Positions are from the machine's mounting face, rearwards positive.
- Job: carries a servo motor on its machine and holds the shaft's locating bearing.
- Machine: 95 j6 pilot, up to 3 mm high; four 10 mm holes on a 115 mm circle, on the diagonals.
- Bearing: 20 × 52 × 15, from 7 to 22 mm, held both ways without end play. It goes in from the front, and a 20 × 52 × 7 shaft seal may be added ahead of it.
- Housing: face at 10.2 mm, 97.6 mm square, bore 86.5 mm. Its four corners are open channels, beyond 31 mm from the axis both ways, in which the machine's bolts are reached. Eight M4 threads at (±45, ±26) and (±26, ±45) mm. The joint must be watertight.
- Wound stator: starts at 26.8 mm near the axis and 24.3 mm beyond 38 mm radius.
- Loads: 786 N radial at the bearing, 20.33 N m into the machine.
- 10,000 a year.

The corners are solid ears 10 mm thick next to thin walls, so I cast A356 in a gravity die, then turn both sides and drill.

The bearing seat is 52.02 mm, for a bonded ring, in a hub that leaves about 4 mm of wall round it. A 45 mm shoulder stops the ring behind. In front, a 56 mm groove with a 15 degree flank lets a bevelled circlip wedge the ring tight. The 52 mm bore carries on to the front, which leaves room for the seal.

Between hub and spigot I core the casting down to a 4.3 mm web and stiffen it with eight 3 mm ribs. The spigot is 5 mm long with an O-ring groove. The M4 heads sink 4.6 mm into the mounting face, so nothing stands proud against the machine. Their bosses bring the width to 100.4 mm.

The part in build123d (millimetres):

```python
"""Front flange."""

from math import pi, radians, tan
from build123d import *

FLANGE_SQ, FLANGE_T, FLANGE_CORNER_R, FLANGE_EDGE_R = 98.3, 10.2, 5, 0.8
BOLT_CIRCLE, BOLT_HOLE_D = 115, 10
PILOT_D, PILOT_H = 95, 2.8
RECESS_CHAMFER = 1.3
BOSS_R, BOSS_BLEND_R = 5.2, 4
SCREW_OUT, SCREW_ALONG = 45, 26  # the body screws, from the axis and along a side
COUNTERBORE_D, COUNTERBORE_H = 7.5, 4.6
DRAFT_OUT, DRAFT_IN = 1.5, 3
LEAD_IN = 0.5
SPIGOT_PLAY = 0.04
M4_CLEAR = 4.5
GROOVE_W = 2.1
GROOVE_H = 1.15
GROOVE_LAND = 1.5
FRONT_SIZES = FRONT_BORE, FRONT_OD, FRONT_W, FRONT_LAND, FRONT_BALL = 20, 52, 15, 30.3, 9.5  # ISO 15 size 6304
FRONT_BEARING_Z = 7
SEAT_PLAY = 0.02
BORE_CLIP_T = 2
BORE_CLIP_BEVEL = 15
BORE_GROOVE_D, BORE_GROOVE_END = 56, FRONT_BEARING_Z + 0.3  # room for the clip to wedge on until the bearing is tight
FRONT_HUB_D, FRONT_HUB_END, FRONT_SHOULDER_D = 60, 25, 45
FRONT_SPIGOT_D, SPIGOT_H, SPIGOT_WALL = 86.5, 5, 3.5
POCKET_Z, RIB_T, RIB_TOP, RIBS = 1.5, 3, 9, 8
CORNER_SCREWS = [(i * SCREW_OUT, j * SCREW_ALONG) for i in (1, -1) for j in (1, -1)]
FLANGE_SCREWS = CORNER_SCREWS + [(y, x) for x, y in CORNER_SCREWS]
BOLT_HOLES = [(i * BOLT_CIRCLE / 8 ** 0.5, j * BOLT_CIRCLE / 8 ** 0.5) for i in (1, -1) for j in (1, -1)]
UP = (Align.CENTER, Align.CENTER, Align.MIN)


def slope(angle, run):
    return run * tan(radians(angle))


def outline(corners, plane=Plane.XY):
    """A face through corners, each (u, v) or (u, v, radius)."""
    edges, spans = [], []
    for k, (u, v, *radius) in enumerate(corners):
        here = Vector(u, v)
        back, ahead = ((Vector(*c[:2]) - here).normalized() for c in (corners[k - 1], corners[(k + 1) % len(corners)]))
        half = radians(back.get_angle(ahead)) / 2
        cut = radius[0] / tan(half) if radius else 0
        spans.append((here + back * cut, here + (back + ahead).normalized() * cut * tan(pi / 4 - half / 2) if cut else None, here + ahead * cut))
    for (_, _, last), (start, middle, end) in zip(spans[-1:] + spans, spans):
        edges.append(Edge.make_line(last, start))
        if middle is not None:
            edges.append(Edge.make_three_point_arc(start, middle, end))
    face = Face(Wire(edges))
    return plane * (face if face.normal_at().Z > 0 else -face)


def half_section(corners):
    """A face to revolve about z, from (r, z) corners."""
    return outline(corners, Plane.XZ)


def spigot_side(d, root, way):
    """(r, z) corners up a spigot from its root: the O-ring's groove, then a lead-in."""
    r, tip = (d - SPIGOT_PLAY) / 2, root + way * SPIGOT_H
    near, far = root + way * GROOVE_LAND, root + way * (GROOVE_LAND + GROOVE_W)
    floor = d / 2 - GROOVE_H
    return [(r, root), (r, near), (floor, near), (floor, far), (r, far), (r, tip - way * LEAD_IN), (r - LEAD_IN, tip)]


def flange_outline():
    with BuildSketch() as sketch:
        RectangleRounded(FLANGE_SQ, FLANGE_SQ, FLANGE_CORNER_R)
        with Locations(FLANGE_SCREWS):
            Circle(BOSS_R)
        fillet([v for v in sketch.vertices() if min(abs(v.X), abs(v.Y)) < SCREW_ALONG + BOSS_R], BOSS_BLEND_R)
    return sketch.sketch


def flange_plate():
    with BuildPart() as plate:
        extrude(flange_outline(), FLANGE_T)
        draft(plate.faces().filter_by(Plane.XY, reverse=True), Plane.XY, DRAFT_OUT)
        fillet(plate.edges().group_by(Axis.Z)[-1], FLANGE_EDGE_R)
    return plate.part


def flange_pockets():
    """The room between the bearing hub and the spigot, parted by ribs."""
    hub, rim = FRONT_HUB_D / 2, FRONT_SPIGOT_D / 2 - SPIGOT_WALL
    spigot_top, top, root = FLANGE_T + SPIGOT_H, FRONT_HUB_END + 2, RIB_T / 2 + slope(DRAFT_IN, RIB_TOP)
    with BuildPart() as pockets:
        revolve(half_section([(hub, top), (hub + slope(DRAFT_OUT, top - POCKET_Z), POCKET_Z, 1.5),
                              (rim - slope(DRAFT_IN, spigot_top - POCKET_Z), POCKET_Z, 1.5), (rim + slope(DRAFT_IN, top - spigot_top), top)]))
        section = outline([(-root - 3, 0), (root + 3, 0), (root + 3, POCKET_Z - 0.1), (root, POCKET_Z - 0.1, 2), (RIB_T / 2, RIB_TOP, 1),
                           (-RIB_T / 2, RIB_TOP, 1), (-root, POCKET_Z - 0.1, 2), (-root - 3, POCKET_Z - 0.1)], Plane.YZ.offset(hub - 1))
        rib = extrude(section, rim - hub + 2, mode=Mode.PRIVATE)
        with PolarLocations(0, RIBS):
            add(rib, mode=Mode.SUBTRACT)
    return pockets.part


def clip_bevel(r):
    """(r, z) on the slope that the bore circlip and its groove share."""
    return r, FRONT_BEARING_Z - BORE_CLIP_T + slope(BORE_CLIP_BEVEL, r - FRONT_OD / 2)


def flange_bore():
    """(r, z) corners through the flange: seal recess, circlip groove, bearing seat and shoulder."""
    r, groove = (FRONT_OD + SEAT_PLAY) / 2, BORE_GROOVE_D / 2
    shoulder = FRONT_BEARING_Z + FRONT_W
    return [(r + RECESS_CHAMFER, -PILOT_H), (r, RECESS_CHAMFER - PILOT_H), clip_bevel(r), clip_bevel(groove),
            (groove, BORE_GROOVE_END), (r, BORE_GROOVE_END), (r, shoulder), (FRONT_SHOULDER_D / 2, shoulder),
            (FRONT_SHOULDER_D / 2, FRONT_HUB_END)]


pilot = PILOT_D / 2
with BuildPart() as flange:
    add(flange_plate())
    revolve(half_section([(0, -PILOT_H), (pilot - LEAD_IN, -PILOT_H), (pilot, LEAD_IN - PILOT_H), (pilot, 0), (0, 0)]))
    revolve(half_section([(0, FLANGE_T), *spigot_side(FRONT_SPIGOT_D, FLANGE_T, 1), (0, FLANGE_T + SPIGOT_H)]))
    Cylinder(FRONT_HUB_D / 2 + 2, FRONT_HUB_END, align=UP)
    add(flange_pockets(), mode=Mode.SUBTRACT)
    revolve(half_section([(0, -PILOT_H), *flange_bore(), (0, FRONT_HUB_END)]), mode=Mode.SUBTRACT)
    with Locations((0, 0, FLANGE_T)), Locations(BOLT_HOLES):
        CounterSinkHole(BOLT_HOLE_D / 2, BOLT_HOLE_D / 2 + LEAD_IN, counter_sink_angle=90)
    with Locations(Plane.XY.reverse()), Locations(FLANGE_SCREWS):
        CounterBoreHole(M4_CLEAR / 2, COUNTERBORE_D / 2, COUNTERBORE_H)

result = flange.part
```
